This bracket joins a folding rotor arm to the frame of a spraying drone. One design serves front left and rear left, the other way up. We need 4,000 a year.

Datum: middle of the fold pin (10 mm, along z); x away from the drone's middle, y inboard.
- Frame face: y = 30. M6 threads at (x, z) 11.9, 19.2; -2.4, -22.4; -66.6, 46.2; -80.9, 4.6; 30.7, 24.2; 25.6, -17.5; 83.3, 17.7; 78.2, -24.
- 5 mm dowels, 5 mm proud: -18.5, -16.9; -65.8, -0.6.
- Arm root: 64 mm high over its bushes. Open, it stops at y = 23.5 on rubbers of 18 × 5.5 × 4 mm, squeezed 0.7, at x 55, z ±28.5.
- Lock lever: 63.4 mm high, on a 6 mm pin at x 96, y 13; its M6 ball plunger lies at x 96, z 0.
- Leg: against z = ±38.5, M6 at x ±46, y 0.
- Cables and a 10 mm hose pass at x 52, z 0.

Load: 420 N upward, 780 mm out. Outdoors, with pesticides.

The arm brings 420 × 0.78 = 328 N m into a fork, a flat plate and many holes. At 4,000 a year that is a die casting, in A380, with 0.6° of draft.

The plate is 6 mm thick and takes countersunk screws, so the arm closes over them. The fork's cheeks are about 6.3 mm at the pin. If the pin alone held the moment, the cheeks, 71 mm apart, would take 4.6 kN each, or 74 MPa of bearing pressure.

The outer faces are cast 0.7 mm proud beside the plate and, with the draft, 0.3 mm at the fork's tip, and milled to ±38.5, and both pin holes are reamed in line. Leg threads go in both cheeks, because the bracket is turned over at the rear.

One dowel hole is round. The other is a slot, 1 mm longer than wide, that points at the first, so it sets only the angle and the dowels can't fight. The rubbers sit in pockets 2.8 mm deep. The 30 mm cable window is flared toward the arm, so the harness slides over its edge.

CAD program (FreeCAD, mm):

```python
"""Hinge bracket left."""

import math
import FreeCAD as App
import Part
from FreeCAD import Vector

BEAM_SLOPE = 12
HINGE_TILT = 7  # both hinge planes lean toward the nose
SKEW = BEAM_SLOPE + HINGE_TILT
HINGE_S, HINGE_Y = 321, 200  # fold pins: along the beams from the centre, and across
BEAM_Y = 170
RAIL_T = 22
BRACKET_BOLTS, BRACKET_DOWELS, DOWEL_D = (5, -78), (-12, -62), 5  # along the beam from a fold pin
DOWEL_SLOT = 1  # the second dowel of each bracket stands in a slot, so much longer than it is wide
CROSS_X, CROSS_Z = 368, 60  # cross members from the truss centre
PORT_X, PORT_Z = 26.5, 21  # screws in the cross member's corners
SEAT_Y = 24  # face of the bracket's plate, inboard of the pin
STOP_X, STOP_Z, STOP_H = 55, 28.5, 0.5  # two buffers in it hold the unfolded arm this far off the plate
BUFFER, BUFFER_SQUEEZE = (18, 5.5, 4), 0.7  # rubber of 80 Shore A, 260 N each
BACK_Y = HINGE_Y - BEAM_Y
FORK_IN, FORK_OUT, FORK_X = 32, 38.5, (-54, 106)
PIN_D = 10
LOCK_AT = (96, 13)
LOCK_D = 6
SOCKET_SCREW = 46
Y, Z = Vector(0, 1, 0), Vector(0, 0, 1)
ACROSS = App.Placement(Vector(0, 0, 0), App.Rotation(Vector(1, 0, 0), 90))  # sketch (x, z), heights toward -y


def turned(x, y, angle):
    c, s = math.cos(math.radians(angle)), math.sin(math.radians(angle))
    return x * c - y * s, x * s + y * c


def outline(corners, z, inset=0):
    """Edges through counterclockwise (x, y) corners; a third number rounds that corner."""
    points = [Vector(c[0], c[1], z) for c in corners]
    stops = []
    for i, corner in enumerate(corners):
        u = (points[i] - points[i - 1]).normalize()
        v = (points[(i + 1) % len(points)] - points[i]).normalize()
        p = points[i] + Z.cross(u + v) * (inset / (1 + u.dot(v)))
        if corner[2:] and corner[2]:
            r = corner[2] - inset
            half = u.getAngle(v) / 2
            t = r * math.tan(half)
            middle = p + (v - u).normalize() * (r / math.cos(half) - r)
            stops.append((p - u * t, middle, p + v * t))
        else:
            stops.append((p,))
    edges = []
    for i, stop in enumerate(stops):
        if len(stop) == 3:
            edges.append(Part.Arc(*stop).toShape())
        edges.append(Part.LineSegment(stop[-1], stops[(i + 1) % len(stops)][0]).toShape())
    return edges


def span(x0, x1, y0, y1, r=0):
    return [(x0, y0, r), (x1, y0, r), (x1, y1, r), (x0, y1, r)]


def oblong(length, width, r=0, x=0, y=0):
    return span(x - length / 2, x + length / 2, y - width / 2, y + width / 2, r)


def pad(corners, z0, z1, draft=0, on=ACROSS):
    """Extrudes from z0 to z1, narrowing by the draft as it leaves z0."""
    foot = outline(corners, z0)
    base = Part.Face(Part.Wire(foot))
    if draft:
        head = outline(corners, z1, abs(z1 - z0) * math.tan(math.radians(draft)))
        faces = [base, Part.Face(Part.Wire(head))]
        for a, b in zip(foot, head):
            if isinstance(a.Curve, Part.Circle):
                faces += Part.makeLoft([Part.Wire([a]), Part.Wire([b])], False, True).Faces
            else:
                a0, a1 = [v.Point for v in a.Vertexes]
                b0, b1 = [v.Point for v in b.Vertexes]
                faces.append(Part.Face(Part.makePolygon([a0, a1, b1, b0, a0])))
        solid = Part.Solid(Part.Shell(faces))
    else:
        solid = base.extrude(Vector(0, 0, z1 - z0))
    return solid.transformed(on.toMatrix())


def bore(at, along, d, depth, sink=0):
    rim = [(sink / 2, 0), (d / 2, (sink - d) / 2)] if sink else [(d / 2, 0)]
    points = [(0, 0), *rim, (d / 2, depth), (0, depth), (0, 0)]
    profile = Part.Face(Part.makePolygon([Vector(r, 0, h) for r, h in points]))
    tool = profile.revolve(Vector(0, 0, 0), Z, 360)
    return tool.transformed(App.Placement(Vector(*at), App.Rotation(Z, along)).toMatrix())


PIN_X, PIN_Z = turned(HINGE_S, 0, BEAM_SLOPE)
PORTS = [(x, z) for x in (-PORT_X, PORT_X) for z in (-PORT_Z, PORT_Z)]
BRACKET_SCREWS = [turned(s, t, SKEW) for s in BRACKET_BOLTS for t in (-RAIL_T, RAIL_T)] + [
    turned(CROSS_X - PIN_X + x, CROSS_Z - PIN_Z + z, HINGE_TILT) for x, z in PORTS]
WINDOW_X = CROSS_X - PIN_X - 2
DOWEL_SPOTS, DOWEL_SEAT = [turned(s, RAIL_T, SKEW) for s in BRACKET_DOWELS], DOWEL_D + 0.02
BRACKET_BORES = [
    bore((0, 0, FORK_OUT), -Z, PIN_D, 2 * FORK_OUT, sink=PIN_D + 1),
    *(bore((*LOCK_AT, up * FORK_OUT), Z * -up, LOCK_D, 9, sink=LOCK_D + 0.8) for up in (1, -1)),
    *(bore((x, 0, up * FORK_OUT), Z * -up, 6, 10) for x in (-SOCKET_SCREW, SOCKET_SCREW) for up in (1, -1)),
    *(bore((x, SEAT_Y, z), Y, 6.6, BACK_Y - SEAT_Y, sink=13.5) for x, z in BRACKET_SCREWS),
    bore((DOWEL_SPOTS[0][0], BACK_Y, DOWEL_SPOTS[0][1]), -Y, DOWEL_SEAT, BACK_Y - SEAT_Y, sink=DOWEL_D + 1),
    bore((LOCK_AT[0], BACK_Y, 0), -Y, 6, BACK_Y - SEAT_Y),
]
BUFFER_FLOOR = SEAT_Y - STOP_H - BUFFER_SQUEEZE + BUFFER[2]


def dowel_slot():
    """Points at the first dowel."""
    x, z = DOWEL_SPOTS[1]
    h, r = DOWEL_SLOT / 2, DOWEL_SEAT / 2
    points = []
    for s, t in ((-h, -r), (h, -r), (h + r, 0), (h, r), (-h, r), (-h - r, 0)):
        dx, dz = turned(s, t, SKEW)
        points.append(Vector(x + dx, BACK_Y, z + dz))
    a, b, c, d, e, f = points
    slot = Part.Wire([
        Part.LineSegment(a, b).toShape(),
        Part.Arc(b, c, d).toShape(),
        Part.LineSegment(d, e).toShape(),
        Part.Arc(e, f, a).toShape(),
    ])
    return Part.Face(slot).extrude(Vector(0, SEAT_Y - BACK_Y, 0))


def make_hinge_bracket_right():
    """Origin on the fold pin, x along the drone, y inboard. One dowel places it on the beam, and the other, in a slot, only sets its angle."""
    x0, x1 = FORK_X
    edge, tail = FORK_OUT + 0.8, BRACKET_BOLTS[1] - 10
    forks = pad(span(x0, x1, FORK_IN - 0.1, edge), -BACK_Y, 15, 0.6).fuse(
        pad(span(x0, x1, -edge, 0.1 - FORK_IN), -BACK_Y, 15, 0.6))
    side = pad([(x0, BACK_Y), (x0, -8, 6), (-14, -14, 20), (14, -14, 20), (54, -8, 8), (70, 3, 12), (x1, 3, 8), (x1, BACK_Y)],
               -50, 50, on=App.Placement())
    plate = pad([(x1, -edge), (x1, edge), (x0, edge), (x0 - 6, 13), (*turned(tail, 32, SKEW), 6), (*turned(tail, -32, SKEW), 6),
                 (x0, -52.4, 6), (x0 + 14, -edge)], -BACK_Y, -SEAT_Y, 0.6)
    bracket = forks.common(side).fuse(plate).removeSplitter()
    bracket = bracket.cut(pad(oblong(30, 30, 9, WINDOW_X), -BACK_Y, -SEAT_Y, -3))
    bracket = bracket.cut(pad(oblong(30.2, 30.2, 9.1, WINDOW_X), -SEAT_Y - 2, -SEAT_Y, -35))  # flared, so that the harness slides over it
    for z in (-STOP_Z, STOP_Z):
        bracket = bracket.cut(pad(oblong(BUFFER[0] + 2, BUFFER[1] + 0.8, 1, STOP_X, z), -BUFFER_FLOOR, -SEAT_Y, -2))
    for z0, z1 in ((FORK_OUT, 45), (-45, -FORK_OUT)):
        bracket = bracket.cut(pad(span(x0 - 5, x1 + 5, z0, z1), 0.5 - SEAT_Y, 20))
    bracket = bracket.cut(dowel_slot())
    return bracket.cut(BRACKET_BORES)


piece = make_hinge_bracket_right()
result = piece.mirror(Vector(0, 0, 0), Z)
Part.show(result)
```
